Main frame of a motorised prosthetic hand. Datum: centre of the foot face; x across the palm, positions as (y, z).

- Motor 17 × 26 at (8.6, 9.5), front at x = −15.2, movable 0.2 mm each way to set a belt.
- Gear drum, 22 mm, at (−5.8, 24.2), x = −18.2 to 3.6; its 12 × 3.5 bearing starts at 6.6.
- Pinion bush, 7 mm, at (9.55, 28.6), x = 1.2 to 13.2, 1.3 kN.
- 5 mm axles: fingers (11.5, 42.5), supported beyond x = 1.2; thumb (−31, 37.5), x = −5.8 to −1.3.
- Finger stop, 31° open: a gear rim face, radius 7 to 9.6, x = −6 to 1, 30 N m in a fall.
- Finger stop, 20° shut: a 4 mm peg that turns with the pinion, 6.8 mm from its axis, and reaches in to x = 11.8.
- Set screws: M3 from the foot at x = −5.9 locks the drum, M2.5 from the back at x = 4.6 the finger axle.
- A side housing closes x = −18.2, a gear cover x = 14; each is dowelled.
- Base plate: four M2.5 screws at x = ±10, y = ±18.7. A control board hangs from the foot; a key board and button sit at the back, y = 18 to 21.
- 1,000 yearly.

The gears only run well if their axes keep their distances, so one block carries drum, motor, pinion and both digits' axles. It is milled from 6061 on five sides. At 1,000 a year a casting would still need all these bores cut.

The drum's bore is open toward the side housing, so the filled drum slides in, and its wall is 1.2 mm at the top. A 3 mm web stands in front of the motor. The motor's bore is 17.5 mm and its screw holes are 0.4 mm wider than the screws, which gives the belt its adjustment.

The finger ear is 6.8 mm long. Beside it a buttress stops the gear rim on a radial face. 30 N m at 8.4 mm is 3.6 kN, over 2.4 × 6.8 mm: 220 MPa, below the 275 or so at which 6061-T6 yields.

Grooves and pockets in the foot, palm and back take the leads and boards.

CAD program (CadQuery, mm):

```python
"""Drive housing. Holds motor, drum and pinion shaft, and carries both digits' ears on the little finger's side.
The sector's rim meets its buttress when the hand is open, so that a fall on the fingers goes past the teeth.
z starts 56.5 mm below the foot face, which is the brief's datum."""

import math
import cadquery as cq

LEAD = 0.3
BOND = 0.025
PITCH = {1.6: 0.35, 2: 0.4, 2.5: 0.45}
RUN_OUT = 2  # pitches of core hole under a blind thread
FOOT_Z = 56.5
FOOT_SCREWS = [(x, y) for x in (-10, 10) for y in (-18.7, 18.7)]
BOARD_SCREWS = [(-14, -2), (11.4, -2)]
BUTTON = (-5, 67.5)
BUTTON_FLANGE = (15.6, 0.6)
KEY_OUTLINE = [(-7.8, 63.5), (8.1, 63.5), (8.1, 75.9), (3.3, 75.9), (3.3, 72.5), (-7.8, 72.5)]
KEY_CORNER_R, KEY_INNER_R = 1.6, 1
KEY_SCREW, KEY_FLOOR = (5.7, 73.4), 18
KEY_LEAD_X = 2
THUMB_LEAD_X = -5.2
LEAD_GROOVE = (4.4, 2.4)
SURROUND_SCREWS = [(-15.2, 63.5), (-15.2, 72)]
PALM_COVER_SCREWS = [(-10.5, 66.5), (1, 60.5)]
BACK_POCKET, BACK_POCKET_FLOOR, BACK_HOLE = (-7, 1.2, 76.8), 17.2, (3.6, 84)  # the pocket in the back: from x, to x, from z


def polar(radius, angle, centre=(0, 0)):
    return centre[0] + radius * math.cos(math.radians(angle)), centre[1] + radius * math.sin(math.radians(angle))


SECTOR_GEAR, SECTOR_PINION = (0.5, 42, -0.6, 25, 1), (0.5, 14, 0.6, 25, 0.8)  # module, teeth, shift, pressure angle, addendum
CLUTCH_GEAR, CARRIER_PINION = (0.5, 52, -0.4, 25, 1), (0.5, 12, 0.4, 25, 0.8)
SECTOR_RATIO = SECTOR_GEAR[1] / SECTOR_PINION[1]
BELT_SPAN = 20.52


def centres(a, b):
    return a[0] * (a[1] + b[1]) / 2


def tip_radius(gear):
    return gear[0] * (gear[1] / 2 + gear[2] + gear[4])


FINGER_AXIS, THUMB_AXIS = (11.5, 99), (-31, 94)
PINION_WAY, REDUCER_WAY, MOTOR_WAY = 262, 196.2, -45.5  # each axis as seen from the one before
PINION_AXIS = polar(centres(SECTOR_GEAR, SECTOR_PINION), PINION_WAY, FINGER_AXIS)
REDUCER_AXIS = polar(centres(CLUTCH_GEAR, CARRIER_PINION), REDUCER_WAY, PINION_AXIS)
MOTOR_AXIS = polar(BELT_SPAN, MOTOR_WAY, REDUCER_AXIS)
OPEN = -31
SHUT = 20
SECTOR_TEETH = 9
SECTOR_WAY, SECTOR_SPREAD = PINION_WAY + 180 / SECTOR_GEAR[1], 180 / SECTOR_GEAR[1] * SECTOR_TEETH
BUTTRESS_WAY, BUTTRESS_R, BUTTRESS_CREST = SECTOR_WAY - SECTOR_SPREAD + OPEN, (7.2, 11.3), (-0.3, 100.4, 3)  # the open hand's stop
MID_X, HUB_W, FINGER_W = -12, 12, 7
FINGER_X = [MID_X + side * (HUB_W + FINGER_W) / 2 for side in (-1, 1)]
SPLIT_X = -18.2
STEP_X = -14
SLOT_X = -5.8
WEB_X = -1.3
FINGER_GAP = (FINGER_X[0] - FINGER_W / 2 - 0.2, FINGER_X[1] + FINGER_W / 2 + 0.2)
EAR_END = 8
WALL_X = 11.5
BLOCK_X = 14
HALF_DEPTH = 21
HOUSING_SCREWS, HOUSING_SCREW_X = [(14.2, 77), (-16.6, 71), (-11, 62.5)], -12.2
FOOT_POCKET, LEAD_WAY_Z, LEAD_NOTCH_X = (-11, 6, -9, -1.3, 2.1), 67.2, 7
HOUSING_DOWELS = [(-5.2, 60.5), (16.3, 82.6)]
COVER_SCREWS = [(-13.7, 75.4), (-9.6, 89.4), (17.9, 71.2)]
COVER_DOWELS = [(-14.5, 83.5), (-6, 71.5)]
AXLE_D = 5
BUSH_D = 7
AXLE_LOCK_X = 4.6
MOTOR_D = 17
MOTOR_X = -15.2
MOTOR_PILOT = 6
MOTOR_SCREW_R = 5
BELT_SET = 0.2
DRUM_D = 22
DRUM_X = (SPLIT_X, 3.6)
DRUM_LOCK_X = -5.9
DRUM_SCREW = (DRUM_LOCK_X, REDUCER_AXIS[0])
DRUM_FLOOR = 6.6
PINION_FLANGE = (8.2, 0.8)
PEG_D, PEG_R, PEG_WAY, PEG_X = 4, 6.8, 64, 11.8  # the shut hand's stop
BEARINGS = {"Carrier": (8, 12, 3.5)}
PLANES = {"x": ("YZ", 1), "y": ("XZ", -1), "z": ("XY", 1)}  # the plane across each axis, and its normal's sense


def band(start, end, *circles):
    """A prism along x; its outline is a band laid anticlockwise round circles (y, z, radius); a negative radius lies outside it."""
    normals = [math.degrees(math.atan2(b[1] - a[1], b[0] - a[0]) - math.acos((a[2] - b[2]) / math.dist(a[:2], b[:2])))
               for a, b in zip(circles, circles[1:] + circles[:1])]
    outline = cq.Workplane("YZ", origin=(start, 0, 0))
    for k, (*centre, radius) in enumerate(circles):
        sweep = (normals[k] - normals[k - 1]) % math.copysign(360, radius)
        first, middle, last = (polar(radius, normals[k - 1] + sweep * f, centre) for f in (0, 0.5, 1))
        outline = outline.lineTo(*first) if k else outline.moveTo(*first)
        if radius:
            outline = outline.threePointArc(middle, last)
    return outline.close().extrude(end - start)


def window(axis, start, end, u0, u1, v0, v1, radius=0):
    """A block between two stations of an axis, with its long edges rounded."""
    name, way = PLANES[axis]
    block = (
        cq.Workplane(name)
        .workplane(offset=way * start)
        .center((u0 + u1) / 2, (v0 + v1) / 2)
        .rect(u1 - u0, v1 - v0)
        .extrude(way * (end - start))
    )
    return block.edges("|" + axis.upper()).fillet(radius) if radius else block


def holes(axis, places, d, mouth, floor):
    """Holes along an axis."""
    name, way = PLANES[axis]
    return cq.Workplane(name).workplane(offset=way * mouth).pushPoints(places).circle(d / 2).extrude(way * (floor - mouth))


def lead_in(place, d, mouth, way):
    """The chamfer at the mouth of a hole along x."""
    return cq.Workplane(obj=cq.Solid.makeCone(d / 2 + LEAD, d / 2, LEAD, cq.Vector(mouth, *place), cq.Vector(way, 0, 0)))


def tapped(axis, places, d, mouth, floor):
    """Blind threads with their core holes."""
    core = holes(axis, places, d - PITCH[d], mouth, floor + math.copysign(RUN_OUT * PITCH[d], floor - mouth))
    return core.union(holes(axis, places, d, mouth, floor))


cover_outline = [(-15.2, 58.7, 2.2), (*MOTOR_AXIS, 9.5), (*COVER_SCREWS[2], 3), (*PINION_AXIS, 14.8), (*REDUCER_AXIS, 12)]
foot = [(-HALF_DEPTH, 74, 0), (-HALF_DEPTH, FOOT_Z, 0), (HALF_DEPTH, FOOT_Z, 0), (HALF_DEPTH - 2, 84, 2)]
drum_wall, saddle = (*REDUCER_AXIS, DRUM_D / 2 + 1.2), (9.5, 89.6, -3.6)
finger_ear = [(20, 84, 0), (*FINGER_AXIS, 6.8), BUTTRESS_CREST, drum_wall]
nose, root = (polar(r, BUTTRESS_WAY, FINGER_AXIS) for r in BUTTRESS_R)
buttress = [(*polar(2.1, BUTTRESS_WAY + 90, root), -2.1), (*nose, 0), BUTTRESS_CREST]

body = (
    band(SPLIT_X, SLOT_X, *foot, saddle, drum_wall)
    .union(band(SLOT_X, FINGER_GAP[1], *foot, saddle, *buttress, drum_wall))
    .union(band(FINGER_GAP[1], BLOCK_X, *foot, (*PINION_AXIS, 6.2), drum_wall))
    .union(band(SLOT_X, WEB_X, (-HALF_DEPTH, 74, 0), (*REDUCER_AXIS, 0), (-3, 101, 0), (-14, 99, -6), (*THUMB_AXIS, 5)))
    .union(band(FINGER_GAP[1], EAR_END, *finger_ear))
    .union(band(EAR_END, WALL_X, *finger_ear).intersect(band(EAR_END, WALL_X, *cover_outline)))
    .union(band(WALL_X, BLOCK_X, *cover_outline))
)
step = (
    cq.Workplane("YZ", origin=(SPLIT_X, 0, 0))
    .polyline([(-24, 54), (-13, 54), (-24, 73)])
    .close()
    .extrude(STEP_X - SPLIT_X)
)
body = body.cut(step)

# drum, motor and shafts
carrier_d = BEARINGS["Carrier"][1] + BOND
motor_screws = [polar(MOTOR_SCREW_R, MOTOR_WAY + a, MOTOR_AXIS) for a in (-90, 90)]
body = (
    body.cut(holes("x", [PINION_AXIS], 2 * (tip_radius(SECTOR_PINION) + 0.4), SPLIT_X, FINGER_GAP[1]))
    .cut(band(SPLIT_X, FINGER_GAP[1], (*PINION_AXIS, 2.3), (*REDUCER_AXIS, 2.3)))
    .cut(holes("x", [REDUCER_AXIS], DRUM_D, *DRUM_X))
    .cut(lead_in(REDUCER_AXIS, DRUM_D, DRUM_X[0], 1))
    .cut(holes("x", [REDUCER_AXIS], DRUM_D - 0.6, SPLIT_X, DRUM_FLOOR))
    .cut(holes("x", [REDUCER_AXIS], carrier_d, DRUM_FLOOR, DRUM_FLOOR + BEARINGS["Carrier"][2]))
    .cut(lead_in(REDUCER_AXIS, carrier_d, DRUM_FLOOR, 1))
    .cut(holes("x", [REDUCER_AXIS], 10.6, DRUM_FLOOR, BLOCK_X))
    .cut(holes("x", [MOTOR_AXIS], MOTOR_D + 0.1 + 2 * BELT_SET, BLOCK_X, MOTOR_X))
    .cut(band(SPLIT_X, MOTOR_X, *((*polar(way * BELT_SET, MOTOR_WAY, MOTOR_AXIS), MOTOR_PILOT / 2) for way in (-1, 1))))
    .cut(holes("x", motor_screws, 1.6 + 2 * BELT_SET, SPLIT_X, MOTOR_X))
    .cut(holes("x", motor_screws, 3 + 2 * BELT_SET, SPLIT_X, MOTOR_X - 1.3))
    .cut(holes("x", [PINION_AXIS], PINION_FLANGE[0] + 0.3, BLOCK_X, BLOCK_X - PINION_FLANGE[1]))
    .cut(holes("x", [PINION_AXIS], BUSH_D, BLOCK_X - PINION_FLANGE[1], FINGER_GAP[1]))
    .cut(lead_in(PINION_AXIS, BUSH_D, BLOCK_X - PINION_FLANGE[1], -1))
)

# the peg's way ends the closing travel
play = math.degrees(0.1 / PEG_R)
peg_shut, peg_open = PEG_WAY - SECTOR_RATIO * SHUT + play, PEG_WAY - SECTOR_RATIO * (OPEN - 3)
peg_r = (PEG_D + 0.2) / 2
peg_way = (
    cq.Workplane("YZ", origin=(BLOCK_X, 0, 0))
    .moveTo(*polar(PEG_R + peg_r, peg_shut, PINION_AXIS))
    .threePointArc(polar(PEG_R + peg_r, PEG_WAY, PINION_AXIS), polar(PEG_R + peg_r, peg_open, PINION_AXIS))
    .threePointArc(polar(peg_r, peg_open + 90, polar(PEG_R, peg_open, PINION_AXIS)), polar(PEG_R - peg_r, peg_open, PINION_AXIS))
    .threePointArc(polar(PEG_R - peg_r, PEG_WAY, PINION_AXIS), polar(PEG_R - peg_r, peg_shut, PINION_AXIS))
    .threePointArc(polar(peg_r, peg_shut - 90, polar(PEG_R, peg_shut, PINION_AXIS)), polar(PEG_R + peg_r, peg_shut, PINION_AXIS))
    .close()
    .extrude(PEG_X - 0.3 - BLOCK_X)
)
body = (
    body.cut(peg_way)
    .cut(holes("x", [FINGER_AXIS], AXLE_D, FINGER_GAP[1], BLOCK_X))
    .cut(holes("x", [THUMB_AXIS], AXLE_D, WEB_X, SLOT_X))
    .cut(lead_in(THUMB_AXIS, AXLE_D, WEB_X, -1))
    .cut(holes("y", [(AXLE_LOCK_X, FINGER_AXIS[1])], 2.5, HALF_DEPTH, FINGER_AXIS[0]))
)

# the motor lead's way down to the board
body = (
    body.cut(window("x", HOUSING_SCREW_X, BLOCK_X, -16.2, -4.4, FOOT_Z - 5, LEAD_WAY_Z, 3.2))
    .cut(window("x", LEAD_NOTCH_X, BLOCK_X, -9, 2, 63.5, LEAD_WAY_Z))
    .cut(window("z", FOOT_Z, LEAD_WAY_Z, *FOOT_POCKET))
    .cut(holes("z", [DRUM_SCREW], 3, FOOT_Z, REDUCER_AXIS[1]))
    .cut(holes("z", [DRUM_SCREW], 3.4, FOOT_Z, 66.6))
)

# key, button and lead grooves
key = (
    cq.Workplane("XZ", origin=(0, HALF_DEPTH, 0))
    .polyline(KEY_OUTLINE)
    .close()
    .offset2D(0.2, "intersection")
    .extrude(HALF_DEPTH - KEY_FLOOR)
    .edges("|Y and (<X or >X or >Z)")
    .fillet(KEY_CORNER_R + 0.2)
)
inner_corner = cq.selectors.NearestToPointSelector((KEY_OUTLINE[4][0], (KEY_FLOOR + HALF_DEPTH) / 2, KEY_OUTLINE[4][1]))
key = key.edges("|Y").edges(inner_corner).fillet(KEY_INNER_R - 0.2)
button_r = (BUTTON_FLANGE[0] + 0.3) / 2
body = body.cut(key).cut(
    window("y", HALF_DEPTH - BUTTON_FLANGE[1], HALF_DEPTH,
           BUTTON[0] - button_r, BUTTON[0] + button_r, BUTTON[1] - button_r, BUTTON[1] + button_r, 3)
)
for x, side, top in ((KEY_LEAD_X, 1, 67), (THUMB_LEAD_X, -1, 72.5)):
    body = body.cut(
        window("y", side * (HALF_DEPTH - LEAD_GROOVE[1]), side * HALF_DEPTH,
               x - LEAD_GROOVE[0] / 2, x + LEAD_GROOVE[0] / 2, FOOT_Z - 3, top, 1.6)
    )
body = (
    body.cut(window("y", BACK_POCKET_FLOOR, HALF_DEPTH + 1, *BACK_POCKET, FINGER_AXIS[1], 1.6))
    .cut(holes("y", [BACK_HOLE], 1.2, HALF_DEPTH, HALF_DEPTH - 3))
)

# fastenings
body = (
    body.cut(holes("x", HOUSING_SCREWS, 2.7, SPLIT_X, HOUSING_SCREW_X))
    .cut(holes("x", HOUSING_SCREWS[:2], 4.8, BLOCK_X, HOUSING_SCREW_X))
    .cut(holes("x", HOUSING_DOWELS, 2, SPLIT_X, SPLIT_X + 3.1))
    .cut(holes("x", COVER_DOWELS, 2, BLOCK_X, BLOCK_X - 3.1))
    .cut(tapped("x", COVER_SCREWS, 2, BLOCK_X, BLOCK_X - 4.7))
    .cut(tapped("z", FOOT_SCREWS, 2.5, FOOT_Z, FOOT_Z + 4.8))
    .cut(tapped("z", BOARD_SCREWS, 2, FOOT_Z, FOOT_Z + 4.4))
    .cut(tapped("y", [KEY_SCREW], 1.6, KEY_FLOOR, KEY_FLOOR - 2.7))
    .cut(tapped("y", SURROUND_SCREWS, 1.6, HALF_DEPTH, HALF_DEPTH - 2.4))
    .cut(tapped("y", PALM_COVER_SCREWS, 1.6, -HALF_DEPTH, 2.4 - HALF_DEPTH))
)

result = body
```
